Nested plastic trays slide down a magazine toward a robot. Two of these parts, one at each lower corner of the stack, carry it and guide it sideways.

- Trays measure 315 x 241 mm, are 60 mm deep, weigh 25 g and nest at 5 mm.
- The magazine slopes at 34°. The trays must slide by their own weight, without catching.
- It must hold at least 150 trays.
- Each part is held at its lower end, by a foot 12 mm thick that grips it from two sides. A strap near the top ties the pair together, but isn't to be counted on for stiffness. A nut holds it on an M5 stud, which is welded to the outside of each part's lower leg, 890 mm from the lower end.
- A person loading trays may lean on the free end with 100 N. It may give 10 mm.
- The trays touch food, and the part is wiped daily.
- 50 a year.

A tray's corner needs support from below and from the side, and an angle section gives both in one piece. I use 304 angle, 50 × 50 × 3 mm, sawn to length. It is polished lengthwise, the way the trays move, so that no scratch lies across their path.

For 150 trays, 60 + 149 × 5 = 805 mm would do. At 1047 mm it holds about 198, which leaves a good margin between refills.

An angle bends most easily across its corner, where its second moment is only 28,800 mm⁴. As a cantilever with 100 N at the tip it then gives 100 × 1047³/(3 × 193,000 × 28,800) = 6.9 mm, and the stress at the foot is about 73 N/mm². The stack itself weighs only 5 kg and hardly counts.

There are no holes in the rail, so nothing can catch a tray's rim. Its foot is welded to both legs.

The free end stands about 1.7 m above the floor, where people load trays and wipe. Square, sharp corners could injure them there, so both legs end in a radius of 10 mm. The sawn edges of this end are broken by 0.5 mm, and so are the legs' long free edges, along which the cloth runs, so that no burr cuts a hand or catches a tray. The lower end is only deburred: it stands flush against the plate through which the trays leave, and a broken edge there would open a groove for a rim to drop into.

CAD program (build123d, mm):

```python
"""Lower rail."""

from build123d import *

ANGLE_LEG = 50
ANGLE_T = 3
LOWER_RAIL = 1047
END_R, EDGE_BREAK = 10, 0.5
Z = Vector(0, 0, 1)


def profile(points, plane=Plane.XZ):
    """A closed polygon, as a flat face."""
    with BuildSketch(plane) as sketch:
        with BuildLine():
            Polyline(*points, close=True)
        make_face()
    return sketch.sketch


length = LOWER_RAIL

a, t = ANGLE_LEG, ANGLE_T
with BuildPart() as part:
    extrude(profile([(0, 0), (a, 0), (a, t), (t, t), (t, a), (0, a)], Plane.XY), amount=length, dir=Z)
    # The free end is within people's reach: both legs end in a round corner
    fillet([e for e in part.edges().group_by(Axis.Z)[-1] if e.length < t + 1], END_R)
    # The break runs on round these corners and down the legs' long free edges; the lower end is only deburred
    chamfer([e for e in part.edges().group_by(Axis.Z)[-1] if e.length > t + 1], EDGE_BREAK)

result = part.part
```
